Our robot's ball joints work above food and are rinsed daily. Keep water out and grease in on the side where the stud comes out.

All sizes are from the ball's centre, along the socket's axis toward the stud. The ball is 22 mm across. The socket's nose has a 30 mm neck from 1.5 to 3.4 mm, then a barb of 31.6 mm that narrows to 30.6 mm at the front face, 4.8 mm. Its mouth is 23 mm, flared to 25.4 mm at the face. Behind the neck the socket is 35 mm across. The stud has an 8 mm neck that blends into the ball 25° from its axis, and a 17 mm collar further out.

The stud leans up to 39° in work, two or three times a second, and rarely 50°. The seal must go on after the joint is closed. Quantity: 1,440 a year.

A bellows tied to the stud would flex through the full lean at every move. I seal on the ball instead: a ring grips the socket, and a lip wipes the ball, whose surface looks the same at any lean.

Silicone suits food and water, and stretches over the barb. The ring is compression moulded. Its grip is 29.4 mm across on the 30 mm neck, and must open 7.5% to pass the barb. The lip's opening, about 19.8 mm, clears the stud's 17 mm collar, so the boot slides on over the finished joint.

The lip is to touch the ball between 17° and 21° above its equator. It is moulded with 0.4 mm of interference, because the neck stretches the grip by 0.3 mm in radius, and the lip moves out with it by 0.2 to 0.3 mm. With only 0.1 mm it would stand 0.1 to 0.2 mm off the ball and not seal. Once fitted, 0.4 mm leaves 0.1 to 0.2 mm: light, so it drags and wears little. The stud's neck reaches it at 90 − 21 − 25 = 44° of lean, beyond the working 39°. Past that, the neck bends the soft lip aside, and in the end pinches it: at 50° only 12.7 cos 50° − 4.8 sin 50° − 4 = 0.5 mm is left between the neck and the edge of the mouth, where the silicone is 1.2 mm thick. After such a lean, look at the boot and renew it if it is cut.

The wall over the barb is 1.2 mm, and the outside, at 34 mm, stays within the socket's 35 mm.

The part in CadQuery (millimetres):

```python
"""Boot."""

from math import cos, radians, sin
import cadquery as cq


def polar(r, angle):
    return r * cos(radians(angle)), r * sin(radians(angle))


BALL_D = 22
SOCKET_STEP = 1.5
SOCKET_FRONT = 4.8
BARB_D, BARB_FROM = 31.6, 3.4  # holds the boot
MOUTH_D = 23
# The socket's neck stretches the grip, which takes 0.2 to 0.3 of the lip's preload
BOOT_FOOT, BOOT_GRIP_R, BOOT_WALL, BOOT_PRELOAD = SOCKET_STEP + 0.2, 14.7, 1.2, 0.4
BOOT_R, BOOT_TOP = BARB_D / 2 + BOOT_WALL, SOCKET_FRONT + BOOT_WALL
BOOT_LIP = [polar(BALL_D / 2 - BOOT_PRELOAD, latitude) for latitude in (21, 17)]
BOOT_SECTION = [(BOOT_GRIP_R, BOOT_FOOT), (BOOT_R, BOOT_FOOT), (BOOT_R, BOOT_TOP - 0.7), (BOOT_R - 0.7, BOOT_TOP), (MOUTH_D / 2, BOOT_TOP), *BOOT_LIP,
                (MOUTH_D / 2 + 0.4, SOCKET_FRONT), (BARB_D / 2, SOCKET_FRONT), (BARB_D / 2, BARB_FROM), (BOOT_GRIP_R, BARB_FROM)]

result = cq.Workplane("XZ").polyline(BOOT_SECTION).close().revolve(360, (0, 0), (0, 1))
```
